On a curling iron's handle, a three-digit LED display, 7 mm along the handle and 14.4 mm across it, has to be read when lit and stay unseen when off. The cover for it lies in a recess 9.6 mm long and 17 mm across, whose floor is 1.1 mm under the handle's round surface (24.5 mm in diameter) and has an opening of 7.4 x 14.8 mm; the display's face is 8.1 mm above the handle's axis. The hand slides over the cover, mains parts lie behind it, and 100,000 a year are needed.

Hiding dark digits while letting lit ones through asks for a half mirror on a clear body. I mould it in clear flame-retardant polycarbonate, since it closes a housing with mains inside, and metallise it thinly. The bonding faces are masked.

The outline is 9.4 x 16.8 mm, which leaves 0.1 mm all round in the recess. Its back follows the recess's curved floor, with 0.03 mm for adhesive, and rests on the ledge round the opening. The front follows the handle's curve too, but 0.4 mm higher. A bevel 0.9 mm wide brings it down to 0.05 mm at all four edges, so a hand feels no step there. At the two edges that run across the handle, this takes a drop of 0.35 mm. At the two that run along it, the handle's surface slopes away and the same drop would still leave 0.14 mm, which a sliding hand can feel, so the bevel drops 0.47 mm there. The gate is on an edge that disappears in the recess.

CAD program (FreeCAD, mm):

```python
"""Window."""

import math
import FreeCAD as App
import Part
from FreeCAD import Vector

GRIP = [(43, 12.25), (90, 12.2)]  # the straight stretch of the handle, under the window
RECESS = 1.1
WINDOW_X, WINDOW_L, WINDOW_W, WINDOW_PROUD, WINDOW_BEVEL = 55.5, 9.4, 16.8, 0.4, 0.9
BEVEL_DEPTH = WINDOW_PROUD - 0.05


def grip(x, under=0):
    """Radius of the handle's outer form at x, or of one that lies under it."""
    (x0, r0), (x1, r1) = GRIP
    return r0 + (r1 - r0) * (x - x0) / (x1 - x0) - under


# lengthwise profile with bevelled ends, turned about the handle's axis
x0, x1 = WINDOW_X - WINDOW_L / 2, WINDOW_X + WINDOW_L / 2
profile = Part.makePolygon([
    Vector(x0, grip(x0, RECESS - 0.03), 0),
    Vector(x0, grip(x0, -WINDOW_PROUD) - BEVEL_DEPTH, 0),
    Vector(x0 + WINDOW_BEVEL, grip(x0 + WINDOW_BEVEL, -WINDOW_PROUD), 0),
    Vector(x1 - WINDOW_BEVEL, grip(x1 - WINDOW_BEVEL, -WINDOW_PROUD), 0),
    Vector(x1, grip(x1, -WINDOW_PROUD) - BEVEL_DEPTH, 0),
    Vector(x1, grip(x1, RECESS - 0.03), 0),
    Vector(x0, grip(x0, RECESS - 0.03), 0),
])
ring = Part.Face(profile).revolve(Vector(0, 0, 0), Vector(1, 0, 0), 360)

# the short sides' bevels (along the handle) run from the side faces to WINDOW_BEVEL in on the curved top
radius = grip(WINDOW_X, -WINDOW_PROUD)
side = WINDOW_W / 2
edge_angle = math.asin(side / radius)
bevel_angle = edge_angle - 2 * math.asin(WINDOW_BEVEL / 2 / radius)
shoulder = math.sqrt((radius - BEVEL_DEPTH) ** 2 - side ** 2)  # as little proud of the handle's curve as the bevelled ends
slope = (radius * math.cos(bevel_angle) - shoulder) / (side - radius * math.sin(bevel_angle))

# cross-section whose sloping sides meet above the window
start = WINDOW_X - WINDOW_L
section = Part.makePolygon([
    Vector(start, -side, 5),
    Vector(start, side, 5),
    Vector(start, side, shoulder),
    Vector(start, 0, shoulder + slope * side),
    Vector(start, -side, shoulder),
    Vector(start, -side, 5),
])
window_prism = Part.Face(section).extrude(Vector(2 * WINDOW_L, 0, 0))

result = ring.common(window_prism)
Part.show(result)
```
